This piece of a lathe chuck is pulled back 15 mm to draw three jaws 3.2 mm inward, and pushes them out again. Sizes are from the axis and, when forward, its front face.

- It slides in a hardened 98 mm bore. Three M10 bolts in 11 mm holes on a 104.78 circle, midway between the jaws, cut into that bore.
- Each jaw brings a T-shaped head, 24 wide and 6.96 thick on a 12 mm neck, leaning outward toward the rear by 12 degrees. The head's inner face is at radius 30.5 at the front.
- A fixed 54.8 tube reaches 17 mm in.
- A ring with a 70.4 recess is screwed to the rear, 26 behind the front, by six M5 screws on a 79 circle, 35 degrees either side of each jaw.
- Pull 24.7 kN, grip 19.1 kN a jaw, two million times. Greased. 400 a year.

Every clamping slides the three heads through this piece under some 27 kN each: a third of the pull, 8.23 kN / (sin 12° + 0.1 x cos 12°), with 0.1 for greased friction. That is more than the grip, because the jaws also rub in their guides. It is 16MnCr5, turned, with its slots milled on an angle plate, then case-hardened and ground.

The outside is 97.96, so the bore guides it directly and backs its lips. Three flats at radius 46.5 pass the bolts. The 55.2 bore clears the tube by 0.2 all round, which keeps chips out.

Each T-slot leans at 12 degrees: 15 x tan 12° = 3.19 mm of jaw travel. The slot is closed on both sides of the head, so it drives both ways. The lips bend at every pull, and toward the rear they thin to under 4 mm at their roots. Their roots are therefore rounded by drilled holes of 7.5 mm, which also let the grinding wheel run out. The lips' edges have 2 mm chamfers, which clear the jaws' own roots.

A short spigot centres the ring, and six tapped holes hold it.

The model, in FreeCAD:

```python
"""Wedge plunger. The origin is the middle of the front face."""

import math
import FreeCAD as App
import Part
from FreeCAD import Vector

JAWS = 3
SECTOR = 360 / JAWS
JAW_ANGLES = [k * SECTOR for k in range(JAWS)]
BOLT_ANGLES = [a + SECTOR / 2 for a in JAW_ANGLES]
LEAD_IN = 0.5
PLAY = 0.04  # of the ground sliding fits; it comes off the inner piece
DRILL_POINT = 140
PITCH = {4: 0.7, 5: 0.8, 6: 1, 8: 1.25, 10: 1.5}
TAP_DRILL = {4: 3.3, 5: 4.2, 6: 5, 8: 6.8, 10: 8.5}
WEDGE_ANGLE = 12
PLUNGER_D = 98
HEAD_T = 7
RIB_W = 12
PLUNGER_L, PLUNGER_BORE_D, PLUNGER_CHAMFER = 26, 55.2, 1
WEDGE_R, WEDGE_SIDE_PLAY = 30.5, 0.4  # the floor of the T-slot at the plunger's front
SLOT_END_D, SLOT_END_Y, LIP_CHAMFER = 7.5, 13.4, 2  # a drilled hole rounds the root of each lip, and lets the wheel run out
BOLT_FLAT_R = 46.5  # three flats pass the mounting bolts
SPIGOT_D, SPIGOT_L = 70.4, 1.5
RING_SCREW_ANGLE = 35
RING_SCREW_M = 5
RING_CIRCLE = 79
RING_TAPPED = 11

ORIGIN, X_AXIS, Y_AXIS, Z_AXIS = Vector(0, 0, 0), Vector(1, 0, 0), Vector(0, 1, 0), Vector(0, 0, 1)


def polar(r, angle):
    return r * math.cos(math.radians(angle)), r * math.sin(math.radians(angle))


RING_SCREWS = [polar(RING_CIRCLE / 2, a + way * RING_SCREW_ANGLE) for a in JAW_ANGLES for way in (-1, 1)]


def polygon_face(points):
    return Part.Face(Part.makePolygon(points + points[:1]))


def turned(outline):
    """The solid of revolution about Z of an outline in (radius, z)."""
    return polygon_face([Vector(r, 0, z) for r, z in outline]).revolve(ORIGIN, Z_AXIS, 360)


def drilled_depth(m, tapped):
    """The full diameter of a blind tap hole runs three pitches past the thread."""
    return tapped + 3 * PITCH[m]


def hole(*steps, point=180):
    """The cutter for a hole down from z = 0, in steps of (diameter, depth), with a point of that angle."""
    outline, top = [(0, 0)], 0
    for d, depth in steps:
        outline += [(d / 2, -top), (d / 2, -depth)]
        top = depth
    outline.append((0, -top - steps[-1][0] / 2 * math.tan(math.radians(90 - point / 2))))
    return turned(outline)


def tapped_hole(m, tapped):
    return hole((m, tapped), (TAP_DRILL[m], drilled_depth(m, tapped)), point=DRILL_POINT)


def wedge_plane():
    """Square to the leaning T-slot, on its floor at the plunger's front; x points out of the floor."""
    return App.Placement(Vector(WEDGE_R, 0, 0), App.Rotation(Y_AXIS, -WEDGE_ANGLE))


def t_slot(neck):
    """The cutter for the T-slot of the jaw at angle 0."""
    z = -2 * PLUNGER_L
    end_r = SLOT_END_D / 2
    root_y = SLOT_END_Y - math.sqrt(end_r**2 - (HEAD_T / 2) ** 2)  # where the drilled holes meet the floor and the lips
    lips = [
        (HEAD_T, root_y),
        (HEAD_T, neck + LIP_CHAMFER),
        (HEAD_T + LIP_CHAMFER, neck),
        (PLUNGER_D / 2, neck),
        (PLUNGER_D / 2, -neck),
        (HEAD_T + LIP_CHAMFER, -neck),
        (HEAD_T, -neck - LIP_CHAMFER),
        (HEAD_T, -root_y),
    ]
    floor = Part.LineSegment(Vector(0, -root_y, z), Vector(0, root_y, z)).toShape()
    left = Part.Arc(Vector(0, root_y, z), Vector(HEAD_T / 2, SLOT_END_Y + end_r, z), Vector(HEAD_T, root_y, z)).toShape()
    right = Part.Arc(Vector(HEAD_T, -root_y, z), Vector(HEAD_T / 2, -SLOT_END_Y - end_r, z), Vector(0, -root_y, z)).toShape()
    lip_edges = Part.makePolygon([Vector(x, y, z) for x, y in lips]).Edges
    slot = Part.Face(Part.Wire([floor, left] + lip_edges + [right])).extrude(Vector(0, 0, 4 * PLUNGER_L))
    return slot.transformed(wedge_plane().toMatrix())


screw_hole, neck = tapped_hole(RING_SCREW_M, RING_TAPPED), (RIB_W + WEDGE_SIDE_PLAY) / 2

plunger_r, spigot_r, bore_r = (PLUNGER_D - PLAY) / 2, (SPIGOT_D - PLAY) / 2, PLUNGER_BORE_D / 2
plunger = turned([
    (bore_r, -PLUNGER_L - SPIGOT_L),
    (spigot_r, -PLUNGER_L - SPIGOT_L),
    (spigot_r, -PLUNGER_L),
    (plunger_r - LEAD_IN, -PLUNGER_L),
    (plunger_r, -PLUNGER_L + LEAD_IN),
    (plunger_r, -PLUNGER_CHAMFER),
    (plunger_r - PLUNGER_CHAMFER, 0),
    (bore_r + LEAD_IN, 0),
    (bore_r, -LEAD_IN),
])

flat = Part.makeBox(PLUNGER_D, PLUNGER_D, PLUNGER_L, Vector(BOLT_FLAT_R, -PLUNGER_D / 2, -PLUNGER_L))
for a in BOLT_ANGLES:
    plunger = plunger.cut(flat.rotated(ORIGIN, Z_AXIS, a))

slot = t_slot(neck)
for a in JAW_ANGLES:
    plunger = plunger.cut(slot.rotated(ORIGIN, Z_AXIS, a))

# lead-in of the neck
lead_in_outline = [(-neck, -LEAD_IN), (neck, -LEAD_IN), (neck + LEAD_IN, 0), (-neck - LEAD_IN, 0)]
lead_in = polygon_face([Vector(WEDGE_R + HEAD_T / 2, y, z) for y, z in lead_in_outline]).extrude(Vector(PLUNGER_D / 2, 0, 0))
for a in JAW_ANGLES:
    plunger = plunger.cut(lead_in.rotated(ORIGIN, Z_AXIS, a))

screw_hole = screw_hole.rotated(ORIGIN, X_AXIS, 180)
for x, y in RING_SCREWS:
    plunger = plunger.cut(screw_hole.translated(Vector(x, y, -PLUNGER_L)))

result = plunger.removeSplitter()
Part.show(result)
```
